Please design the lid for the switch window of a router spindle. Mechanics take it off to set two switches; the rest of the time it keeps out wood dust and splashes, to IP55.

The lid drops into a recess in the aluminium body, 74 × 42 mm, 2.5 mm deep, with 3.5 mm corner radii. Nothing may stand out from the body's side. Measured from the centre of the recess, the body has M3 threads at ±32.5 mm along its length and ±16 mm across. A foam gasket, 55.8 × 41.8 mm outside and 48 × 36 mm inside, lies centred under the lid in a seat 1 mm deeper than the recess. It is 1.5 mm thick when free and has to be pressed down to 1 mm. The lid sees no other load. Yearly need: 400.

A flat plate does this job if its thickness equals the depth of the recess. I cut it by laser from 2.5 mm 5052 sheet, so its outer face comes level with the body without any milling.

The plate measures 73.4 × 41.4 mm, which leaves 0.3 mm all round, enough to drop it in by hand. The corners keep the recess's 3.5 mm radius.

Four M3 countersunk screws hold it, since a raised head would stand out from the body. The holes are 3.4 mm, opened to 6.8 mm at 90°. The cone is (6.8 − 3.4) / 2 = 1.7 mm deep and leaves 0.8 mm of straight hole beneath it.

All four screws lie beyond the ends of the gasket, where the plate rests on metal. Tightening them therefore brings the foam to 1 mm and no further, and no screw hole has to be sealed.

The part in build123d (millimetres):

```python
"""Side cover, outer face up at z = 2.5. The centre of the recess is at x = 0, y = 24: y counts from the lower edge of the body, which is 48 high."""

from build123d import *

def square(centre, width, height=None):
    return [(centre[0] + i * width / 2, centre[1] + j * (height or width) / 2) for i, j in ((-1, -1), (1, -1), (1, 1), (-1, 1))]


def rounded(centre, width, height, radius):
    return [(x, y, radius) for x, y in square(centre, width, height)]


BLOCK_H = 48
HATCH_W, HATCH_H, HATCH_T, HATCH_R = 74, 42, 2.5, 3.5
HATCH_SCREWS = square((0, BLOCK_H / 2), 65, 32)
M3_HOLE, M3_SINK = 3.4, 6.8
HATCH = rounded((0, BLOCK_H / 2), HATCH_W - 0.6, HATCH_H - 0.6, HATCH_R)


def outline(corners):
    with BuildSketch() as sketch:
        Polygon(*[corner[:2] for corner in corners], align=None)
        for x, y, radius in [corner for corner in corners if len(corner) == 3]:
            fillet(sketch.vertices().sort_by_distance((x, y, 0))[0], radius)
    return sketch.sketch


def slab(corners, height, edge=0):
    with BuildPart() as body:
        extrude(outline(corners), height, dir=(0, 0, 1))
        if edge:
            chamfer(body.edges().group_by(Axis.Z)[0] + body.edges().group_by(Axis.Z)[-1], edge)
    return body.part


with BuildPart() as cover:
    add(slab(HATCH, HATCH_T))
    with Locations((0, 0, HATCH_T)), Locations(*HATCH_SCREWS):
        CounterSinkHole(M3_HOLE / 2, M3_SINK / 2, counter_sink_angle=90)

result = cover.part
```
